Upper end of the height slide on a welding carriage: this piece closes the column, holds its lead screw up and down, and stops the slider at the top. 300 a year.

The column is an upright aluminium channel, 60 wide and 27 deep. Measure depth from its open face and height from its upper end. That end has tapped M4 holes 25 each side of the middle, at depths of 7.5 and 21.5. The screw's axis is 8 deep. It has a collar 12 in diameter that runs from 0 to 3 up, then a 7.95 journal, whose length will be cut to suit you. Bronze thrust washers, 8 x 12 x 1, go above the collar and under the hand knob. The knob's hub is 20 across, and it is pinned to leave the screw 0.1 of end float. The slider's bronze nut, 12 across, runs on the screw and lies flush with the slider's upper end. Slider and torch hang on the screw with 50 N, and a hard turn against the stop gives about 600 N. Spatter falls here.

The cap takes thrust both ways: the knob bears on its top, the collar on a shoulder inside. With a washer at each place, 600 N on an 8 x 12 ring is under 10 MPa.

It is milled from 6061 to the column's own 60 x 27 outline, so it covers the channel against spatter, and its flat underside is the slider's stop. A recess 12.5 wide and 4.5 deep takes the collar and its washer. Above it the hole is reamed to 8 and guides the journal over 7 mm. Those two depths make the thickness, 11.5.

The collar and its washer fill only 4 of the recess. Were it no deeper, the collar would stop the slider before the underside does: the hanging load draws the screw down by its 0.1 of float, so the collar would stand 0.1 below the underside and the nut would jam against it. The other 0.5 lifts the screw, so that its collar runs from 0.5 to 3.5 up instead of 0 to 3, and stays at least 0.4 inside when it hangs. It is added to the thickness, not taken from the guide, so the knob's hub is pinned 9.1 above the collar: 7 of metal, two washers and the float.

Four M4 screws hold it. When the lead screw pushes up, the two nearly level with it take most of the 600 N, close to 300 N each. Their heads are sunk by 4.3, just under the surface, so the hand knob turns over a flat face. That leaves 7.2 of metal below them.

CAD program (CadQuery, mm):

```python
"""Column cap."""

import cadquery as cq

BOTH = (-1, 1)
CLEAR = {2.5: 2.9, 3: 3.4, 4: 4.5, 5: 5.5, 6: 6.6, 8: 8.5, 10: 10.5}
COUNTERBORE = {3: 6.2, 4: 7.5, 5: 9.5}
COLUMN = dict(w=60, t=27, r=4, screw=4, holes=[(s * 25, -d) for s in BOTH for d in (7.5, 21.5)])
cap_t = 11.5
screw_depth = 8
screw_d = 8
collar_d = 12
collar_t = 3
thrust_t = 1
collar_room = 0.5  # keeps the collar inside when the screw hangs down by its end float, so that the underside stops the slider

slide = COLUMN

cap = (
    cq.Workplane("XY")
    .center(0, -slide["t"] / 2)
    .rect(slide["w"], slide["t"])
    .extrude(cap_t)
    .edges("|Z")
    .fillet(slide["r"])
    .faces(">Z")
    .workplane(origin=(0, 0, cap_t))
    .pushPoints(slide["holes"])
    .cboreHole(CLEAR[slide["screw"]], COUNTERBORE[slide["screw"]], slide["screw"] + 0.3)
    .faces("<Z")
    .workplane(origin=(0, -screw_depth, 0))
    .cboreHole(screw_d, collar_d + 0.5, collar_t + thrust_t + collar_room)
)

result = cap
```
